- Job: one of two short members under a field robot's deck that hold the foot of its sensor mast.
- It closes the gap between two parallel frame members, both 30 mm square steel tube with 2 mm walls. Their facing sides are 141.5 mm apart, and the 1.5 mm deck sheet lies on their tops.
- Datum: the inner member's face. The mast's screw stands 128 mm from it, on the beam's centre line.
- The screw enters a sealed M6 rivet insert, which needs a 9 mm hole in a wall of 0.5 to 3 mm and reaches 20 mm down.
- The mast weighs 1.3 kg, with its centre 0.2 m above the deck. Jolts of 2 g pull each screw with up to 90 N.
- Outdoors, wet and dusty.
- Four a year.

The load hardly matters here. With 90 N at 128 mm of a 141.5 mm span, the moment is 90 × 128 × 13.5 / 141.5 = 1100 N·mm. On a 30 × 30 × 2 tube that is 0.6 MPa.

What decides is the joint. The top must lie level with both neighbours, and the insert needs 20 mm of depth behind a thin wall. The neighbours' own 30 mm S235 tube gives both: 28 mm down to its lower wall, and a 2 mm wall that the insert can grip. It also welds to them without a change of thickness.

The piece is sawn square to 141.5 mm. Its single 9 mm hole goes through the top wall only, 57.25 mm from the middle. It is drilled after welding, so that weld shrinkage doesn't move the mast's screws. The beam is then powder-coated with the frame.

CAD program (CadQuery, mm):

```python
"""Mast beam, along Z about its middle, with its top toward +Y. The inner member's face lies at z = -70.75."""

import cadquery as cq

TUBE, TUBE_WALL, TUBE_R = 30, 2, 3
SKIN = 1.5  # all panels
BODY_Y = 245
POST_Y = BODY_Y - SKIN - TUBE / 2
RIVET_NUT_HOLE = 9
BED_Y = 57
MAST_Y = 200
MAST_BEAM_Y = (BED_Y + POST_Y) / 2


def square_tube(length):
    bore = TUBE - 2 * TUBE_WALL
    inside = cq.Workplane("XY").box(bore, bore, length).edges("|Z").fillet(TUBE_R - TUBE_WALL)
    return cq.Workplane("XY").box(TUBE, TUBE, length).edges("|Z").fillet(TUBE_R).cut(inside)


def make_mast_beam():
    rivet_nut_hole = (
        cq.Workplane("XZ", origin=(0, TUBE / 2, MAST_Y - MAST_BEAM_Y))
        .circle(RIVET_NUT_HOLE / 2)
        .extrude(TUBE_WALL + 1)
    )
    return square_tube(POST_Y - BED_Y - TUBE).cut(rivet_nut_hole)


result = make_mast_beam()
```
